A hydraulic oil tank, 346 × 700 mm in plan with walls 690 mm high, needs a piece that forms its outboard long side and one end. A second wall piece forms the other side and end, and a floor, a lid and a cross baffle, halfway along and 450 mm high, are welded to both. Heights count from the wall's lower edge. A drain boss with an M12 thread sits in the middle of this end, 20 mm up. A level gauge feeds through two hollow M10 bolts in a welded pad on the long side, 477.5 and 604.5 mm up and 251 mm from mid-length toward this end. The tank rides on a vehicle and isn't pressurised; 40 are built a year.

Folding the side and the end from one sheet puts a bend where a corner weld would be. With its partner, the tank then has only two upright seams that could leak.

The sheet is 3 mm S235, laser-cut and bent once at 3 mm inside radius. At the bottom, 690 mm of oil presses with about 5.9 kPa. Up to its top, the baffle halves the long side to 347 mm; a strip held at both edges then sees 0.0059 × 347² / 12 × 6 / 3² = 39 MPa. Just above the baffle the side spans its full 694 mm, under 240 mm of oil or 2.05 kPa, and sees more: 0.00205 × 694² / 12 × 6 / 3² = 55 MPa. That is still under a quarter of S235's yield of 235 MPa.

Three millimetres is too thin for useful threads, so those stay in the welded boss and pad. The wall only has 13 mm holes behind them: one for the M12 drain and two for the gauge's M10 bolts. They are cut in the flat sheet.

CAD program (build123d, mm):

```python
"""Outer tank wall. z = 0 is the underside of the 4 mm floor, so the wall's lower edge is at z = 4."""

import math
from build123d import *

X = Vector(1, 0, 0)
CUT = Mode.SUBTRACT
DECK_UNDER, DECK_T = 716, 10
DECK = DECK_UNDER + DECK_T
SKIN = 2
GAUGE_Y = 711
GAUGE_Z = 1271
GAUGE_BOLTS = 127
TANK = (346, 700, 690)
TANK_AT = (653, 460)
TANK_T = 3
TANK_BASE_T = 4
DRAIN_Z = 24


def rod(a, b, d, mode=Mode.ADD):
    way = Vector(b) - Vector(a)
    add(Solid.make_cylinder(d / 2, way.length, Plane(origin=a, z_dir=way)), mode=mode)


def bosses(points, d, z0, z1, place=Location(), mode=Mode.ADD):
    add([place * Solid.make_cylinder(d / 2, z1 - z0, Plane((u, v, z0))) for u, v in points], mode=mode)


def holes(points, d, z0, z1, place=Location()):
    bosses(points, d, z0, z1, place, CUT)


def polygon(points, r=0):
    face = Face(Wire.make_polygon([Vector(*p) for p in points]))
    return face.fillet_2d(r, face.vertices()) if r else face


def clipped(corners, point, inward):
    """What lies of a convex facet on the inward side of a point."""
    kept = []
    for a, b in zip(corners, corners[1:] + corners[:1]):
        da, db = (a - point).dot(inward), (b - point).dot(inward)
        if da >= 0:
            kept.append(a)
        if da * db < 0:
            kept.append(a + (b - a) * (da / (da - db)))
    return [p for k, p in enumerate(kept) if (p - kept[k - 1]).length > 1e-5]


def inward(corners, a, b):
    way, middle = (b - a).normalized(), sum(corners, Vector()) / len(corners) - a
    return (middle - way * middle.dot(way)).normalized()


def inset(corners, gap, folds=()):
    """A convex facet with its free edges set back."""
    corners = [Vector(*p) for p in corners]
    kept = corners
    for a, b in zip(corners, corners[1:] + corners[:1]):
        way = inward(corners, a, b)
        if gap and not any(all(abs((p - a).dot(way)) < 1e-4 and (p - a).cross(b - a).length < 1e-2 for p in fold) for fold in folds):
            kept = clipped(kept, a + way * gap, way)
    return kept


def folded(facets, out, t=SKIN, r=None, gap=0, edge=0):
    """Sheet over convex facets, on the side `out` of the first, where edge breaks its outline. Each further facet starts with the two ends of its fold."""
    facets, r = [[Vector(*p) for p in f] for f in facets], r or t
    first = polygon(facets[0]).normal_at()
    normals, flats, bends = [first if first.dot(Vector(out)) > 0 else -first], [inset(f, gap, [g[:2] for g in facets[1:]]) for f in facets], []
    for k, (a, b, *_) in list(enumerate(facets))[1:]:
        in_plane = [i for i in range(k) if all(abs((p - facets[i][0]).dot(normals[i])) < 1e-4 for p in (a, b))]
        parent = min(in_plane, key=lambda i: round(polygon(facets[i]).distance_to((a + b) / 2), 3))
        coming, going = -inward(facets[parent], a, b), inward(facets[k], a, b)
        angle, pivot = coming.get_angle(going), coming.cross(going).normalized()
        normals.append(normals[parent].rotate(Axis((0, 0, 0), pivot), angle))
        radius = -r if going.dot(normals[parent]) < 0 else r + t
        back = abs(radius) * math.tan(math.radians(angle / 2))
        flats[parent], flats[k] = clipped(flats[parent], a - coming * back, -coming), clipped(flats[k], a + going * back, going)
        bends.append((parent, k, a - coming * back, a + going * back, coming, going, pivot, angle, radius))
    solids = [Solid.extrude(polygon(f), n * t) for f, n in zip(flats, normals)]
    for i, n in enumerate(normals if edge else ()):
        folds = [(o, way) for parent, k, start, end, coming, going, *_ in bends for j, o, way in ((parent, start, coming), (k, end, going)) if j == i]
        rim = solids[i].edges().group_by(lambda e: round((e @ 0.5 - flats[i][0]).dot(n), 2))[-1]
        free = [e for e in rim if all(abs((e @ 0.5 - o).dot(way)) > 1e-3 for o, way in folds)]
        solids[i] = solids[i].chamfer(edge, None, free) if free else solids[i]
    for parent, k, start, end, coming, going, pivot, angle, radius in bends:
        spans = [[(p - o).dot(pivot) for p in flats[i] if abs((p - o).dot(way)) < 1e-4] for i, o, way in ((parent, start, coming), (k, end, going))]
        p, q, n = start + pivot * max(map(min, spans)), start + pivot * min(map(max, spans)), normals[parent]
        solids.append(Solid.revolve(polygon([p, q, q + n * t, p + n * t]), angle, Axis(start + n * radius, pivot)))
    return solids[0].fuse(*solids[1:], tol=1e-5).clean() if bends else solids[0]


drilled = [(GAUGE_Y - TANK_AT[1], GAUGE_Z - DECK + s * GAUGE_BOLTS / 2) for s in (1, -1)]
d = 13

x, y, z0, z1 = TANK[0] / 2 - TANK_T, TANK[1] / 2 - TANK_T, TANK_BASE_T, TANK_BASE_T + TANK[2]
with BuildPart() as part:
    add(folded([[(x, y, z0), (x, y, z1), (x, -y, z1), (x, -y, z0)], [(x, y, z0), (x, y, z1), (-x, y, z1), (-x, y, z0)]], X, TANK_T))
    rod((0, y - 1, DRAIN_Z), (0, y + 5, DRAIN_Z), 13, CUT)
    if drilled:
        holes(drilled, d, x - 1, x + 5, Plane.YZ.location)

result = part.part
```
